- Base of the fixed cradle of a withdrawable circuit breaker. It joins the two side plates, bolts to the cubicle and carries the earth connection.
- Datum: x from the cradle's middle, y back from its front edge, z up from the cubicle surface.
- Side plates: inner faces at x = ±210. Two M5 screws with nuts hold each to the floor, at (y, z) = (22, 15) and (275, 16).
- Cubicle: four M10 bolts at x = ±140, y = 75 and 225. Heads are 6.4 mm high, without washers.
- The breaker's pan slides over the floor at z = 10.
- Racking catches, 6 mm thick, lie inside each side with M5 threads at (y, z) = (130.5, 35) and (177, 15). Each takes 900 / 2 = 450 N.
- The racking pins, 14 mm thick, reach x = ±206.5 at z = 25.
- An earth leaf on two M4 studs, at x = -108 and -92, y = 165, rubs on the pan.
- The earth cable has an M10 lug and arrives from behind at x = -165. The rear wall above starts at z = 55.
- 4,000 a year.

The floor has to tie the sides together, yet stay under a pan that passes 10 mm above the cubicle. It is laser-cut from 3 mm mild steel, bent and zinc plated, since 4,000 a year would not repay a press tool of this size.

The thickness is limited twice. Three millimetres leave 7 mm under the pan for bolt heads of 6.4 mm; a 4 mm sheet would leave 6 mm, and the pan would strike them. The upturned flanges are equally thick and clear the racking pins by 0.5 mm.

Those flanges stand 42 mm high, so that the upper catch screw at z = 35 still has metal above it. Screws pass through side plate and flange together.

At the rear a tongue 30 mm wide turns up to hold the earth bolt. A bolt through the flat sheet could not be reached from below once the cradle stands in its cubicle. The tongue ends at z = 39, below the rear wall. Earth leaf and earth bolt share this one sheet, so no further joint lies between them.

CAD program (OpenSCAD, mm):

```openscad
// Floor.

$fn = 96;
eps = 0.01;

SIDES = [-1, 1];

WIDTH = 426;
SIDE_T = 3;
INSIDE = WIDTH / 2 - SIDE_T;
FLOOR_T = 3;
FLOOR_Y = [7.5, 296];
FLOOR_FLANGE = 42;
FLOOR_BOLTS = [[22, 15], [275, 16]];
FLOOR_FIXINGS = [for (s = SIDES, y = [75, 225]) [s * 140, y]];
CATCH_SCREWS = [[130.5, 35], [177, 15]];
EARTH_X = -100;
LEAF_STUDS = [for (s = SIDES) [EARTH_X + s * 8, 165]];
EARTH_STUD = [-165, 24];  // stud M10 for the earth cable's lug
EARTH_TAB_Y = 306;
EARTH_TAB_HALF = 15;

function arc(centre, r, from, to, steps = 24) =
    [for (i = [0 : steps]) let (a = from + (to - from) * i / steps) centre + r * [cos(a), sin(a)]];

// The section of a strip of thickness t that lies from start to end and is bent up there to height,
// with inner radius r.
module band(t, r, start, end, height) {
    centre = [end - t - r, t + r];
    polygon(concat(
        [[start, 0]],
        arc(centre, r + t, -90, 0),
        [[end, height], [end - t, height]],
        arc(centre, r, 0, -90),
        [[start, t]]
    ));
}

module floor_section() {
    for (side = [0, 1])
        mirror([side, 0])
            band(FLOOR_T, FLOOR_T, -eps, INSIDE, FLOOR_FLANGE);
}

module earth_tab() {
    translate([EARTH_STUD[0] - EARTH_TAB_HALF, 0, 0])
        rotate([90, 0, 90])
            linear_extrude(2 * EARTH_TAB_HALF)
                band(FLOOR_T, FLOOR_T, FLOOR_Y[1] - eps, EARTH_TAB_Y + FLOOR_T, EARTH_STUD[1] + EARTH_TAB_HALF);
}

module drill_floor(d, centres) {
    for (p = centres)
        translate([p[0], p[1], -eps])
            cylinder(d = d, h = FLOOR_T + 2 * eps);
}

difference() {
    union() {
        translate([0, FLOOR_Y[1], 0])
            rotate([90, 0, 0])
                linear_extrude(FLOOR_Y[1] - FLOOR_Y[0])
                    floor_section();
        earth_tab();
    }

    translate([EARTH_STUD[0], EARTH_TAB_Y - eps, EARTH_STUD[1]])
        rotate([-90, 0, 0])
            cylinder(d = 10.5, h = FLOOR_T + 2 * eps);

    for (p = concat(FLOOR_BOLTS, CATCH_SCREWS))
        translate([0, p[0], p[1]])
            rotate([0, 90, 0])
                cylinder(d = 5.5, h = 2 * (INSIDE + eps), center = true);

    drill_floor(11, FLOOR_FIXINGS);  // M10 into the cubicle
    drill_floor(4, LEAF_STUDS);
}
```
